- Job: tie together the two floor runners of a welding positioner, close to the feet of its uprights.
- Runners: square steel tube, 90 × 90 × 3 mm, lying on the floor, inner sides 300 mm apart. The member is welded between them.
- Uprights: 20 mm plates, welded on top of the runners from 148 mm behind the tilt axis rearward. Their feet reach 5 mm inward of the runners' inner sides, so they also stand over the member's ends.
- Position: centred 170 mm behind the tilt axis, which lies 664 mm above the floor.
- Room: a cradle sweeps a radius of 575 mm about that axis.
- Earth: an M6 stud will be welded to the front face, 125 mm from mid-length and 55 mm above the floor. It needs bare metal.
- Load: off-centre work rocks the frame with 98 N m.
- Surroundings: indoor welding shop, painted frame.
- Number: 60 a year.

The runners are 90 mm tube, so the same tube in S235, sawn square to 300 mm, gives flush faces and no extra stock size.

With a 3 mm wall and rounded corners the section modulus is about 28,500 mm³, so 98 N m bends it with only 3 MPa. Size follows the joint, not strength: a full 90 mm face gives a weld all round each end. The top beads are ground flush before the uprights are set, since their feet overlap them, and the bottom ones so that the frame lies flat.

Its rounded top front edge, 125 mm behind the tilt axis and 574 mm below it, comes within 588 mm of that axis. The cradle's 575 mm sweep passes with about 13 mm to spare, so the member can't be much taller here.

The runners' walls close both ends, so a 6 mm vent in the underside lets air out during welding. The flat front face takes the earth stud, masked when the frame is painted.

The part in CadQuery (millimetres):

```python
"""Cross member, along X. The origin lies at mid-length on the tube's axis, 45 mm above the floor; Z is up and the front is -Y."""

import cadquery as cq

TUBE, TUBE_WALL, TUBE_R = 90, 3, 5  # square tube
BASE_W = 480
VENT_D = 6  # lets air out of each tube during welding
CROSS_L = BASE_W - 2 * TUBE


def base_tube(length):
    """Square tube along X about its axis."""
    bore = TUBE - 2 * TUBE_WALL
    inside = cq.Workplane("XY").box(length, bore, bore).edges("|X").fillet(TUBE_R - TUBE_WALL)
    return cq.Workplane("XY").box(length, TUBE, TUBE).edges("|X").fillet(TUBE_R).cut(inside)


vent = (
    cq.Workplane("XY", origin=(0, 0, -TUBE / 2))
    .circle(VENT_D / 2)
    .extrude(3 * TUBE_WALL / 2, both=True)
)
member = base_tube(CROSS_L).cut(vent)

result = member
```
